- Foot that joins a drone's front leg to its skid and touches the ground. Two per aircraft, 120 a year.
- Datum: the skid's axis below the leg; z leans with the leg, 21.5 degrees inboard from vertical.
- Skid: straight carbon tube, 8 mm outside, running through along x. Its axis is 5.5 mm above the ground. It is glued into this foot and into a rear one 247 mm behind, whose leg is raked 25 degrees forward; both legs are one piece.
- Leg: its axis is raked 2 degrees rearward from z. It ends 20 mm up in an oval, 15 mm along the skid and 11.6 mm across. In that end is a socket of 9.3 x 6.3 mm with 2.5 mm corner radii, 17.5 mm deep, crossed by an M3 screw 29 mm from the skid's axis.
- A 3 g landing puts 52 N on it, straight up from the ground.
- Wet soil, grit and twigs.

The piece has to turn a round tube into a leaning oval leg, a shape that sintered PA12 gives directly. It lies on its side in the printer, so the layers run up the neck and its bending does not pull them apart.

The sleeve round the skid is 56 mm long and 11 mm across in the middle, so its underside is the contact with the ground. Its 8.3 mm bore leaves 0.15 mm all round for glue.

A flare grows out of the sleeve into the leg's oval without a step. Above it a 9 x 6 mm tongue, 17 mm long, enters the socket and takes the cross screw. Undoing the screws does not free the skid: it is glued into both feet, and their tongues stand 27 degrees apart, so they can't be drawn from the legs together. Both feet are therefore bolted on before the tube is slid in and glued. To change a skid, the tube is sawn through between the feet; each foot then unbolts and comes off with its piece, and the new tube needs two new feet. Of the 52 N, 19 N acts sideways on the neck. Over 20 mm that is 0.38 N m and about 9 MPa at the tongue's root.

CAD program (FreeCAD, mm):

```python
"""Front tee."""

import math

import FreeCAD as App
import Part
from FreeCAD import Vector

M3_SNUG = 3.2
LEAD_IN = 0.5
GLUE_GAP = 0.3
SKID_Z = 5.5
SKID_D = 8
TEES = [(-59, 2), (188, -25)]
TEE_LENGTH = 56
TEE_NECK = 20
FOOT_SECTION = (7.5, 5.8)
FOOT_SCREW = 29
TEE_FLARE = [(1.5, 0, (19, 4.4)), (7, 0.1, (12.5, 4.9)), (12.5, 0.5, (9, 5.4))]  # height, share of the rake, half sizes
TONGUE, TONGUE_LENGTH = (9, 6), 17
X_AXIS, Y_AXIS = Vector(1, 0, 0), Vector(0, 1, 0)


def ellipse(size, place):
    """Elliptical wire with the given half sizes, in the XY plane of place."""
    wire = Part.Wire([Part.Ellipse(Vector(0, 0, 0), *size).toShape()])
    return wire.transformed(place.toMatrix())


rake = TEES[0][1]

neck, end = App.Placement(Vector(0, 0, 0), App.Rotation(Y_AXIS, rake)), TEE_LENGTH / 2

top = TEE_NECK + TONGUE_LENGTH
tongue = Part.makeBox(*TONGUE, TONGUE_LENGTH + 1, Vector(-TONGUE[0] / 2, -TONGUE[1] / 2, TEE_NECK - 1))
tongue = tongue.makeFillet(2.5, [e for e in tongue.Edges if e.BoundBox.ZLength > TONGUE_LENGTH])
tongue = tongue.makeChamfer(LEAD_IN, [e for e in tongue.Edges if e.BoundBox.ZMin > top - 0.01])

profile = Part.makePolygon([
    Vector(-end, 0, 0),
    Vector(end, 0, 0),
    Vector(end, SKID_Z - 0.5, 0),
    Vector(end / 2, SKID_Z, 0),
    Vector(-end / 2, SKID_Z, 0),
    Vector(-end, SKID_Z - 0.5, 0),
    Vector(-end, 0, 0),
])
tee = Part.Face(profile).revolve(Vector(0, 0, 0), X_AXIS, 360)

flare = [
    (App.Placement(Vector(z * math.tan(math.radians(rake)), 0, z), App.Rotation(Y_AXIS, rake * turn)), size)
    for z, turn, size in TEE_FLARE
]
foot = neck * App.Placement(Vector(0, 0, TEE_NECK), App.Rotation())
sections = [ellipse(size, place) for place, size in flare + [(foot, FOOT_SECTION)]]
tee = tee.fuse(Part.makeLoft(sections, True, False, False, 8))
tee = tee.fuse(tongue.transformed(neck.toMatrix())).removeSplitter()

skid = Part.makeCylinder((SKID_D + GLUE_GAP) / 2, TEE_LENGTH, Vector(-end, 0, 0), X_AXIS)
screw = Part.makeCylinder(M3_SNUG / 2, 20, Vector(0, -10, FOOT_SCREW), Y_AXIS)
tee = tee.cut(skid).cut(screw.transformed(neck.toMatrix()))

result = tee
Part.show(result)
```
